Turning a screw raises and lowers the cutter of a robotic mower; this nut rides on the screw and carries the cutter's weight. One per machine, 20,000 a year, dry, never greased.

Datum: the screw's axis, and z 0 at the nut's underside; x forward, mm.

Screw: stainless M8 × 1.25. A collar and a clip, both 12 across and 66 apart, end a stroke of 50. A stalled motor presses the nut on them with about 360 N and twists it with 0.4 N m.

Guides: two upright 6 mm rods at y ±20.

Load: a loose shoe rests on the nut at z 4, round both rods. It brings 13 N and drops back after bumps. Its wall stands 7.2 ahead of the axis.

Home sensor: a magnet 6 × 3 at x −12, top at z 4, passes over a Hall switch at the bottom of the stroke.

An ungreased thread on stainless steel asks for acetal. It is injection moulded with a cored hole, which is then drilled and tapped, since a moulded thread would need an unscrewing core.

The stops are 66 mm apart and the stroke is 50, so the nut is 16 mm high. That is twice the thread's diameter. At stall, 360 N over about 200 mm² of thread gives 1.8 MPa in shear.

The threaded barrel is 12.8 mm across at its top, which covers collar and clip and stays clear of the shoe's wall. At its foot a plate 4 mm thick and 51 mm long reaches both rods. Their holes are 6.3 mm, loose enough not to bind, and stop the nut from turning: 0.4 N m over 40 mm is 10 N on each. The shoe rests on the same plate.

A tongue runs aft to hold the magnet in a press-fit pocket, with 1 mm of plastic beneath it.

The model, in FreeCAD:

```python
"""Lift nut, drawn at its place in the mower: the screw's axis stands at x 100, y 0, and the nut's underside lies at z 178."""

import math

import FreeCAD as App
import Part
from FreeCAD import Vector

PRESS = 0.2
MAGNET = (6, 3)
PIN_D = 6
LINK_Z = (153, 185)
LIFT_AT = (100, 0)
GUIDES = [(LIFT_AT[0], dy) for dy in (20, -20)]
HOME_MAGNET = (LIFT_AT[0] - 12, 0)


def tan(degrees):
    return math.tan(math.radians(degrees))


def oblong(length, width, r, x, y, z):
    """A closed wire of lines and corner arcs."""
    turns = []
    for sx, sy, start in ((1, 1, 0), (-1, 1, 90), (-1, -1, 180), (1, -1, 270)):
        centre = Vector(x + sx * (length / 2 - r), y + sy * (width / 2 - r), z)
        angles = [math.radians(start + a) for a in (0, 45, 90)]
        turns.append([centre + Vector(r * math.cos(a), r * math.sin(a), 0) for a in angles])
    edges = []
    for (start, middle, end), after in zip(turns, turns[1:] + turns[:1]):
        edges.append(Part.Arc(start, middle, end).toShape())
        edges.append(Part.LineSegment(end, after[0]).toShape())
    return Part.Wire(edges)


def drafted(length, width, r, x, y, z0, z1, draft=1.0):
    """The outline at z0, drawn to z1 and narrowing on the way."""
    inset = (z1 - z0) * tan(draft)
    root = oblong(length, width, r, x, y, z0)
    tip = oblong(length - 2 * inset, width - 2 * inset, r - inset, x, y, z1)
    return Part.makeLoft([root, tip], True, True)


def post(x, y, z0, z1, d, draft=0.5):
    """A round post: d across at its tip z1, growing toward its root z0."""
    return Part.makeCone(d / 2 + (z1 - z0) * tan(draft), d / 2, z1 - z0, Vector(x, y, z0))


def bore(x, y, z0, z1, d):
    return Part.makeCylinder(d / 2, z1 - z0, Vector(x, y, z0))


NUT_Z, NUT_H = LINK_Z[1] - PIN_D / 2 - 4, 16


def lift_nut(thread):
    (x, y), plate = LIFT_AT, NUT_Z + 4
    nut = drafted(11, 51, 5, x, y, NUT_Z, plate).multiFuse([
        drafted(20, 10, 4.5, x - 7, y, NUT_Z, plate),
        post(x, y, NUT_Z, NUT_Z + NUT_H, 12.8, 1),
    ]).removeSplitter()
    holes = [bore(x, y, NUT_Z, NUT_Z + NUT_H, thread)]
    holes += [bore(*at, NUT_Z, plate, 6.3) for at in GUIDES]
    holes.append(bore(*HOME_MAGNET, plate - MAGNET[1], plate, MAGNET[0] - PRESS))
    return nut.cut(holes).removeSplitter()


result = lift_nut(8)
Part.show(result)
```
